Job: join the two legs of a tilting fan frame across the inside of a toy craft, and turn them from one servo.

Positions are from the craft's midline, along the pivot axis.
- The leg bearings end at x = ±20.5. You sit between them.
- A pivot pin enters each end as far as x = ±16.15. Its key is 2.6 mm square with the corners turned to 3.35 mm. Halfway through the swing its flats stand upright and level.
- The servo's horn has a radius of 4.5 mm and drives you through a link of 0.9 mm wire running fore and aft below the axis. The link's hook comes from inboard and is straight from x = 16.8 to 19.3.
- The frame swings 29° between stops, and must reach each when the horn is 30° from its middle.

The link pushes or pulls with up to 8.6 N. Allow for 50,000 a year, and for damp.

The crank's radius comes from the two angles. The horn moves the link 4.5 x sin 30° = 2.25 mm to each side, and the frame turns 14.5°, so the radius is 2.25 / sin 14.5° = 9 mm. The crank hangs straight down at half swing, square to the pins' flats, which makes both halves of the travel alike.

It is a 40.7 mm tube with 0.15 mm of end play at each side, moulded in acetal, which wears well against a wire hook and doesn't mind damp. The ends are 5 mm in diameter round the keyways and the waist is 4.4. The keyways are 0.04 mm tight on the pins. Cores from both ends stop 0.8 mm apart and leave a web in the middle.

The crank is 1.8 mm thick. At the tube, 8.6 N x 6.5 mm on a section 4.2 mm high gives 11 MPa. Its 1.0 mm eye has a lead-in on the inboard side, where the hook enters.

CAD program (build123d, mm):

```python
"""Rocker. A tube along x that ties the two legs together, with the crank toward -y"""

from build123d import *

DRAFT = 0.6
LEG_X = (22, 28.5)
WELL_GAP = 0.25
WELL_X = (LEG_X[0] - WELL_GAP, LEG_X[1] + WELL_GAP)
BEARING_D, BEARING_T, BEARING_PLAY, END_PLAY = (3.5, 4.5), 1.25, 0.15, 0.15  # inboard, outboard
KEY_AF, KEY_L = (2.6, 3.4), 4.5  # across the flats in the rocker and in the leg
KEY_PRESS = (0.04, 0.1)  # the soft leg grips the pin and keeps it in; the rocker lies captive between the two pins
ROCKER_X = WELL_X[0] - BEARING_T - END_PLAY
ROCKER_D, ROCKER_WAIST, ROCKER_BORE = 5, 4.4, 2.5
CRANK_R = 9
CRANK_BOSS = 1.8
CRANK_T = 1.8
LINK_BEND = 1.5
LINK_X = 15.3
LINK_HOLE = 1
SERVO_X = LINK_X + LINK_BEND + 0.1


def both_sides(shape):
    return [shape, shape.mirror(Plane.YZ)]


def turned(points):
    """A solid of revolution about z, from its (r, z) outline."""
    with BuildPart() as solid:
        with BuildSketch(Plane.XZ):
            Polygon(*points, align=None)
        revolve(axis=Axis.Z)
    return solid.part


def key_section(k, less=0):
    """A square with its corners turned off: 0 is the rocker's key, 1 the leg's."""
    with BuildSketch() as key:
        Circle((BEARING_D[k] - BEARING_PLAY - less) / 2)
        Rectangle(KEY_AF[k] - less, KEY_AF[k] - less, mode=Mode.INTERSECT)
    return key.sketch


def keyway(k, mouth, depth):
    """The hole that a key is pressed into, from its chamfered mouth at x inward; it lies square to the crank."""
    with BuildPart() as hole:
        extrude(Plane.YZ.offset(mouth + 0.2) * key_section(k, KEY_PRESS[k]), amount=-depth - 0.2)
        extrude(Plane.YZ.offset(mouth - 0.3) * key_section(k, KEY_PRESS[k]), amount=0.5, taper=-35)
    return hole.part


def rocker_bore():
    with BuildPart() as bore:
        add(keyway(0, ROCKER_X, KEY_L))
        with BuildSketch(Plane.YZ.offset(ROCKER_X - KEY_L + 0.1)):
            Circle(ROCKER_BORE / 2)
        extrude(amount=KEY_L + 0.3 - ROCKER_X, taper=DRAFT)
    return bore.part


def crank_eye():
    """The link's hole, with a lead-in on its inner side."""
    r = LINK_HOLE / 2
    return Location((SERVO_X, -CRANK_R, 0), (0, 90, 0)) * turned([(0, -0.1), (r + 0.4, -0.1), (r, 0.3), (r, CRANK_T + 0.1), (0, CRANK_T + 0.1)])


hub = ROCKER_X - KEY_L - 0.7
half = [(ROCKER_WAIST / 2, hub - 1), (ROCKER_D / 2, hub), (ROCKER_D / 2, ROCKER_X), (0, ROCKER_X)]
with BuildPart() as rocker:
    add(Rot(0, 90, 0) * turned([*half, *[(r, -x) for r, x in half[::-1]]]))
    with BuildSketch(Plane.YZ.offset(SERVO_X)):
        with Locations((-CRANK_R, 0)):
            Circle(CRANK_BOSS)
        Polygon((-CRANK_R, -CRANK_BOSS), (0, 0.3 - ROCKER_D / 2), (0, ROCKER_D / 2 - 0.3), (-CRANK_R, CRANK_BOSS), align=None)
    extrude(amount=CRANK_T)
    add([*both_sides(rocker_bore()), crank_eye()], mode=Mode.SUBTRACT)

result = rocker.part
```
